Each fork of a stacker ends in two of these pieces, which guide it into a box's opening when it arrives slightly aside, and which may take the drive's full push of 2.6 kN if they run into the box's foot. The fork is 180 mm wide; its two side bars, 15 mm thick and 52 mm high, end 80 mm before the tip, while its top plate runs on above them and narrows by 13 mm on each side over that length. A support leg 130 mm wide lies in the middle of the lowered fork and must stay clear, and the bars' underside is then 30 mm above a concrete floor; the yearly need is 240.

Following the narrowing top plate, the piece leans inward by 13 mm in 80, about 9°. At the tip its outer face is then 77 mm from the fork's middle, and the leg's side is at 65. A 15 mm bar like the one behind it would end at 62 and hit the leg. A 5 mm plate ends at 72 and leaves 7 mm, so that is the thickness.

It is laser-cut from S355, 80 mm long and 52 mm high, and is welded to the bar's end and under the top plate. The lower edge rises by 8 mm toward the tip, for more room over an uneven floor, and its front corner is rounded by 6 mm. The end is still 44 mm high, so the 2.6 kN push gives 12 MPa of compression, and the seam under the top plate keeps the leaning piece from bending inward. The plate stays flat: the lean comes from how it is set for welding, which lets one blank serve both sides.

CAD program (FreeCAD, mm):

```python
"""Fork tip, drawn flat; it gets its inward lean when it is welded on.

x runs forward from the end of the fork bar, y is the height above the floor with the fork's top raised to 200, and z is the thickness.
"""

import FreeCAD as App
import Part
from FreeCAD import Vector

FORK_Z = 200
FORK_H = 58
FORK_T = 6
FORK_TIP_L = 80
FORK_TIP_T = 5

low, high = FORK_Z - FORK_H, FORK_Z - FORK_T
outline = Part.makePolygon([
    Vector(0, low, 0),
    Vector(FORK_TIP_L, low + 8, 0),
    Vector(FORK_TIP_L, high, 0),
    Vector(0, high, 0),
    Vector(0, low, 0),
])
part = Part.Face(outline).extrude(Vector(0, 0, FORK_TIP_T))

# Round the lower front corner
corner = Vector(FORK_TIP_L, low + 8, FORK_TIP_T / 2)
part = part.makeFillet(6, [e for e in part.Edges if (e.CenterOfMass - corner).Length < 1e-3])

result = part
Part.show(result)
```
